Design the plate that ties a hydraulic travel drive to the left side frame of a crawler. With the sprocket axis as datum, the drive has a 150 mm pilot, a 196 mm flange and nine M10 threads on a 175 mm circle, the first pointing straight forward; its flange seats 50 mm inboard of the chain line. The frame's end plate stands 195 mm ahead of the axis, and a welded guard of 118 mm inside radius, 10 mm thick, wraps the drive, its straight legs running forward to the end plate, which their outer faces meet 87 mm above and 118 mm below the axis. Three hoses, stacked 55 mm high and centred about 8 mm above the axis, cross the plate's plane within 35 mm of the end plate. The drive reacts 2,440 Nm and up to 50 kN of radial load at the chain line. The frame is welded and distorts by more than the drive's seat allows. Yearly need: 120.

The drive needs a true seat in a frame that welding pulls out of true. I therefore cut the plate from 20 mm S355 by laser, weld it in, and only then face a seat 200 mm across and 2 mm deep. That leaves 18 mm under the flange and 2 mm of room round it. In the same setting the pilot's bore is finished, from 144 mm as the laser leaves it, and the nine screw holes are drilled: a laser-cut bore that has been through the welding can't hold 0.1 mm of play.

The bore is 150.1 mm, with a 1 mm lead for the pilot. At 50 kN its 17 mm of straight length sees 50,000 / (150 × 17) = 20 MPa. Nine 11 mm holes take the M10 screws. The torque puts 2,440 / (0.0875 × 9) = 3.1 kN on each; a clamp force of about 45 kN at friction 0.15 holds 6.8 kN, so the screws aren't sheared.

The outline follows the inside of the guard with 0.2 mm of gap for welding. A notch 55 mm deep and 84 mm high in the front edge lets the hoses through and stays 40 mm from the seat.

CAD program (OpenSCAD, mm):

```openscad
// Left drive plate. Takes the travel drive's pilot (150) and its nine M10 on 175, on a seat that is faced after welding; z points outboard

$fn = 180;
eps = 0.01;

SPROCKET_X = 745;
SPROCKET_Z = 246;
FRAME_BOTTOM = 128;
FRAME_TOP = 333;
FRAME_END = 525;
END_T = 25;
FIT_UP = 0.2;  // gap of plates that are set in for welding
GUARD_R = 128;
GUARD_T = 10;
GUARD_X = FRAME_END + END_T - SPROCKET_X;
DRIVE_PLATE_T = 20;
DRIVE_SEAT_D = 200;
DRIVE_SEAT_DEPTH = 2;
PILOT_LEAD = 1;
NOTCH_L = 55;
NOTCH_H = 84;
NOTCH_CORNER = 15;
END_WINDOW_RISE = 8;
DRIVE_BOLTS = 9;
DRIVE_BOLT_HOLE_R = 5.5;
PILOT_PLAY = 0.1;
FRAME_PILOT = 150;
FRAME_PCD = 175;

// The direction that faces outward from a straight leg of the guard, which starts at that height on the end plate.
function guard_normal(height, way) =
    let (z = height - SPROCKET_Z)
    atan2(z, GUARD_X) - way * acos(GUARD_R / norm([GUARD_X, z]));

GUARD_NORMALS = [guard_normal(FRAME_TOP, 1), guard_normal(FRAME_BOTTOM, -1)];
POCKET_R = GUARD_R - GUARD_T;

// The shape inside the guard, from x = front round the drive.
module pocket_outline(r, front) {
    ends = [for (a = GUARD_NORMALS) [front, (r - front * cos(a)) / sin(a)]];
    hull() {
        circle(r);
        polygon([[0, 0], ends[0], ends[1]]);
    }
}

module notch() {
    translate([GUARD_X, END_WINDOW_RISE])
        offset(r = NOTCH_CORNER)
            square([2 * (NOTCH_L - NOTCH_CORNER), NOTCH_H - 2 * NOTCH_CORNER], center = true);
}

module bolt_holes() {
    for (i = [0 : DRIVE_BOLTS - 1])
        rotate(180 + i * 360 / DRIVE_BOLTS)
            translate([FRAME_PCD / 2, 0])
                circle(DRIVE_BOLT_HOLE_R);
}

bore = (FRAME_PILOT + PILOT_PLAY) / 2;
seat = DRIVE_PLATE_T - DRIVE_SEAT_DEPTH;

// Pilot bore with its lead, and the faced seat
module pilot_and_seat() {
    rotate_extrude()
        polygon([
            [0, -eps],
            [bore, -eps],
            [bore, seat - PILOT_LEAD],
            [bore + PILOT_LEAD, seat],
            [DRIVE_SEAT_D / 2, seat],
            [DRIVE_SEAT_D / 2, DRIVE_PLATE_T + eps],
            [0, DRIVE_PLATE_T + eps]
        ]);
}

difference() {
    linear_extrude(DRIVE_PLATE_T)
        difference() {
            pocket_outline(POCKET_R - FIT_UP, GUARD_X);
            notch();
            bolt_holes();
        }
    pilot_and_seat();
}
```
